- Holds one gearmotor upright on the floor plate of a small robot; 12,000 a year, at low cost.
- Datum: y = 0 is the gearbox's flat mounting side, with the gearbox at +y; z = 0 is the top of the plate.
- Gearbox: 22.5 mm high, 18.8 mm thick, centreline at z 18. It has two M3 through holes at x -4.75, z 9.25 and 26.75, and a locating peg, 4 mm across and 2 mm high, at x +4.75, z 18, which takes a 4.5 mm hole. A second shaft end, 5.4 mm across, stands 9 mm out of the mounting side at x +15.75, z 18, and must turn freely.
- At two of the four corners that pattern is reversed in x. One part number is wanted.
- Floor plate: 3.2 mm holes at x ±8, y 14.5 and 3 mm locating holes at x ±13, y 9. The plate is 3 mm thick and is screwed from below.
- Wheel loads, with the axle at x +15.75: 4.2 N upward at y 39; 2.7 N sideways at z -14.5; 0.17 N m about the axle at stall.
- An upper plate lies at z 32. Dry rooms.

An L from 2 mm DC01 sheet does this job, and 12,000 a year suits a progressive die that pierces, taps and bends it. Zinc plating is enough indoors.

The upright is 20 mm wide and 31 mm high. It carries the gearbox pattern both ways round, so the same piece fits every corner. The gearbox peg ends flush with the back of the sheet. At the lower pair of screw holes 13.6 mm of width is left. Wheel load and side force give about 233 N mm there, or 26 MPa, far below yield.

The foot runs under the gearbox, where there is free height, and widens to 37 mm to reach the outer locating holes. Its two screw holes are tapped M3, so nobody has to hold a nut beneath the motor. Two pegs, half-sheared 1.2 mm out of the sheet, enter the plate's locating holes with 0.15 mm of play. Over 26 mm that keeps the wheel within about 0.35° of straight. A 0.3 mm chamfer helps them in.

The model, in CadQuery:

```python
"""Bracket. The foot lies on z = 0 and runs to +y, under the gearbox; the back of the upright is y = 0, so the brief's y = 0 is y = 2 here."""

import cadquery as cq

SIDES = (1, -1)
AXLE_ABOVE_DECK = 18
HOLE_D = 3  # the plate's locating holes
SCREW_HOLE_D = 3.2  # M3, close clearance
BRACKET_T = 2
BRACKET_R = 1.5
BRACKET_W, BRACKET_H = 20, 31  # the upright
FOOT_W, FOOT_START, FOOT_END = 37, 5.5, 22.5  # the foot widens beyond the bend; lengths from the back of the upright
BRACKET_CORNER, BRACKET_INSIDE_R = 2, 1
FOOT_HOLE_Y, FOOT_HOLE_PITCH = 16.5, 16
FOOT_PEG_Y, FOOT_PEG_PITCH = 11, 26
FOOT_PEG_H, FOOT_PEG_PLAY, FOOT_PEG_LEAD = 1.2, 0.15, 0.3  # the pegs stand in holes of the deck and hold the toe within 0.35 degrees
PILOT_PLAY = 0.5  # a TT gear motor takes a 4.5 hole for its locating peg
MOUNT_X = 20.5
MOUNT_PITCH = 17.5
PEG_X = 11
PEG_D = 4
M3 = 3
PILOT_HOLES = [(side * (MOUNT_X - PEG_X) / 2, AXLE_ABOVE_DECK) for side in SIDES]
UPRIGHT_HOLES = [(x, z + side * MOUNT_PITCH / 2) for x, z in PILOT_HOLES for side in SIDES]
FOOT_HOLES = [(side * FOOT_HOLE_PITCH / 2, FOOT_HOLE_Y) for side in SIDES]
FOOT_PEGS = [(side * FOOT_PEG_PITCH / 2, FOOT_PEG_Y) for side in SIDES]
FOOT_PEG_D = HOLE_D - FOOT_PEG_PLAY

foot = (
    cq.Workplane("XY", origin=(0, (FOOT_START + FOOT_END) / 2, 0))
    .box(FOOT_W, FOOT_END - FOOT_START, BRACKET_T, centered=(True, True, False))
    .edges("|Z")
    .fillet(BRACKET_CORNER)
)

bracket = (
    cq.Workplane("YZ")
    .polyline([(0, 0), (FOOT_END, 0), (FOOT_END, BRACKET_T), (BRACKET_T, BRACKET_T), (BRACKET_T, BRACKET_H), (0, BRACKET_H)])
    .close()
    .extrude(BRACKET_W / 2, both=True)
    .edges(cq.selectors.NearestToPointSelector((0, BRACKET_T, BRACKET_T)))
    .fillet(BRACKET_R)
    .edges(cq.selectors.NearestToPointSelector((0, 0, 0)))
    .fillet(BRACKET_R + BRACKET_T)
    .union(foot)
    .edges("|Z")
    .edges(
        cq.selectors.BoxSelector(
            (-BRACKET_W / 2 - 0.1, FOOT_START - 0.1, 0),
            (BRACKET_W / 2 + 0.1, FOOT_START + 0.1, BRACKET_T),
        )
    )
    .fillet(BRACKET_INSIDE_R)
    .edges("|Y")
    .edges(">Z")
    .fillet(BRACKET_CORNER)
)

# Hole pattern of a TT gear motor, both ways round, so that one bracket serves all four corners
bracket = (
    bracket.copyWorkplane(cq.Workplane("XZ"))
    .pushPoints(UPRIGHT_HOLES)
    .circle(SCREW_HOLE_D / 2)
    .cutBlind(-BRACKET_T)
    .copyWorkplane(cq.Workplane("XZ"))
    .pushPoints(PILOT_HOLES)
    .circle((PEG_D + PILOT_PLAY) / 2)
    .cutBlind(-BRACKET_T)
)

# Two holes tapped M3, and two half-sheared pegs
bracket = (
    bracket.copyWorkplane(cq.Workplane("XY"))
    .pushPoints(FOOT_HOLES)
    .circle(M3 / 2)
    .cutBlind(BRACKET_T)
    .copyWorkplane(cq.Workplane("XY"))
    .pushPoints(FOOT_PEGS)
    .circle(FOOT_PEG_D / 2)
    .extrude(-FOOT_PEG_H)
    .copyWorkplane(cq.Workplane("XY", origin=(0, 0, BRACKET_T)))
    .pushPoints(FOOT_PEGS)
    .circle(FOOT_PEG_D / 2)
    .cutBlind(-FOOT_PEG_H)
    .faces("<Z")
    .edges()
    .chamfer(FOOT_PEG_LEAD)
)

result = bracket
```
